The elbow of a robot arm has a low box for a servo motor, open on its right side. A lid is needed to keep coolant out and give access for service. Origin: the elbow axis; x forward, z up, in mm.

- The box's rim has corners at (−165, −68), (−139, −91), (25, −91), (25, 57) and (−165, 57), all rounded to 20. It is 14 wide and carries a 0.5 mm rubber gasket.
- The rim has M5 threads at (−157, 34), (−157, −58), (−70, −84), (17, −68), (17, 34) and (−70, 50), for screws 12 long.
- A spare air line ends here in an M10×1 bulkhead union with a lock nut, 17 across flats.
- The motor fills the box from x = −139 to −39.
- The lid travels with the elbow, so its weight counts.
- 1,500 a year.

Nothing inside the box touches the lid, so it can be flat, and it is cut by laser in the rim's own outline. Aluminium 5052 at 3 mm weighs about 0.22 kg; the same lid in steel would weigh 0.65 kg, all of it carried by the shoulder. The sheet is tumbled to take off the burrs, then painted.

The six holes are 5.5 mm. Through lid and gasket the screws still reach 8.5 mm into the rim.

The only free choice of place is the air union's. It sits at (−8, −56), in the lower front corner, where the lock nut has room between the motor's side and the rim. The hole is tapped M10×1. Three turns of thread would bear any pull on the hose: about 80 mm² in shear at 110 MPa hold nearly 9 kN. But so short a thread can work loose as the arm shakes, so the nut inside clamps the union.

CAD program (OpenSCAD, mm):

```openscad
// Motor lid, drawn flat: y here is the elbow's z, and z points out of the box to the right, from 0 at the gasket.

$fn = 96;

SUMP_X = [-165, 25];  // the low box round the servo motor
SUMP_TOP = 57;        // at its lid
SUMP_SIDE = [
    [SUMP_X[0], -68],
    [SUMP_X[0] + 26, -91],
    [SUMP_X[1], -91],
    [SUMP_X[1], SUMP_TOP],
    [SUMP_X[0], SUMP_TOP]
];
SUMP_ROUND = 20;
CLEARANCE = 5.5;  // M5

LID_T = 3;
LID_BOLTS = [[-157, 34], [-157, -58], [-70, -84], [17, -68], [17, 34], [-70, 50]];
AIR_OUT_AT = [-8, -56];  // x, z on the motor lid
AIR_OUT_D = 10;

// A closed sketch with rounded corners.
module outline(points, radius) {
    offset(r = radius)
        offset(delta = -radius)
            polygon(points);
}

// Round holes in the sketch that is being drawn.
module punch(spots, diameter) {
    difference() {
        children();
        for (at = spots)
            translate(at)
                circle(d = diameter);
    }
}

module motor_lid() {
    linear_extrude(height = LID_T)
        punch([AIR_OUT_AT], AIR_OUT_D)
            punch(LID_BOLTS, CLEARANCE)
                outline(SUMP_SIDE, SUMP_ROUND);
}

motor_lid();
```
